A hand lever on a welding carriage turns a shaft by 90 degrees to lift the drive motor out of its rack. This piece turns the shaft's movement into lift.

- Shaft: 7.97 mm, with a 3 mm cross hole 4.6 mm in front of a bush's flange.
- A 6 mm pin must stand 9 mm from the shaft's axis, directly below it when the motor is down and level with it when lifted. It reaches 7.6 mm forward into the motor's slide, which is 8 mm thick.
- Lifted, the pin carries 42 N.
- A sprung 4.5 mm ball, pressing with at least 47 N, stands in the flange's plane 13 mm above the axis. It must hold both positions.
- Room: 11 mm from the flange to the slide, and 20 mm round the axis.
- 300 a year.

A disc serves better than an arm here, because the ball needs a face to run on through the whole quarter turn. It is 32 mm across and 9 mm thick, which leaves nearly 2 mm to the slide.

The bore is 8 mm, and a 3 mm hole right across the disc at mid-thickness meets the one in the shaft, for a spring pin. The lifting pin is pressed into a 5.98 mm hole at 9 mm radius.

Two 90 degree dimples, 3.6 mm wide, lie a quarter turn apart at 13 mm radius on the back. Lifted, the load turns the disc with 42 × 9 = 380 N mm, which is 29 N at the ball. A 45 degree flank under 47 N holds that. The ball would wear a track in aluminium, so the disc is turned from C45, drilled and blackened.

The model, in OpenSCAD:

```openscad
// Clutch crank, drawn with the motor down. Origin on the shaft's axis, in the disc's back face; z points back to the bush, y down.

$fn = 96;

LEAD_IN = 0.4;  // chamfer on bores and shaft ends
PIN_FIT = 0.02;
BUSH8 = [8, 12, 16, 8];
CRANK_R = 9;
CRANK_D = 32;
CRANK_T = 9;
CRANK_PIN = 6;
DETENT_R = 13;
DETENT_BALL = 4.5;
DIMPLES = [[0, -DETENT_R], [-DETENT_R, 0]];
DIMPLE_D = 0.8 * DETENT_BALL;
eps = 0.01;

// A hole down from the origin, open at both ends.
module drilled(d, depth) {
    translate([0, 0, -depth - eps])
        cylinder(d = d, h = depth + 2 * eps);
}

// A 90 degree countersink from top down to d.
module sunk(d, top) {
    depth = (top - d) / 2;
    translate([0, 0, -depth])
        cylinder(d1 = d, d2 = top + 2 * eps, h = depth + eps);
}

// A reamed or bored hole with a lead-in.
module seat(d, depth) {
    drilled(d, depth);
    sunk(d, d + 2 * LEAD_IN);
}

// The turned disc and its bore, with every corner chamfered.
module disc() {
    outside = CRANK_D / 2;
    bore = BUSH8[0] / 2;
    rotate_extrude()
        polygon([
            [outside - LEAD_IN, -CRANK_T],
            [outside, -CRANK_T + LEAD_IN],
            [outside, -LEAD_IN],
            [outside - LEAD_IN, 0],
            [bore + LEAD_IN, 0],
            [bore, -LEAD_IN],
            [bore, -CRANK_T + LEAD_IN],
            [bore + LEAD_IN, -CRANK_T]
        ]);
}

difference() {
    disc();

    // crank pin
    translate([0, CRANK_R, -CRANK_T])
        rotate([180, 0, 0])
            seat(CRANK_PIN - PIN_FIT, CRANK_T);

    // detent dimples
    for (p = DIMPLES)
        translate(p)
            sunk(0, DIMPLE_D);

    // cross hole
    translate([CRANK_D / 2, 0, -CRANK_T / 2])
        rotate([0, 90, 0])
            drilled(3, CRANK_D);
}
```
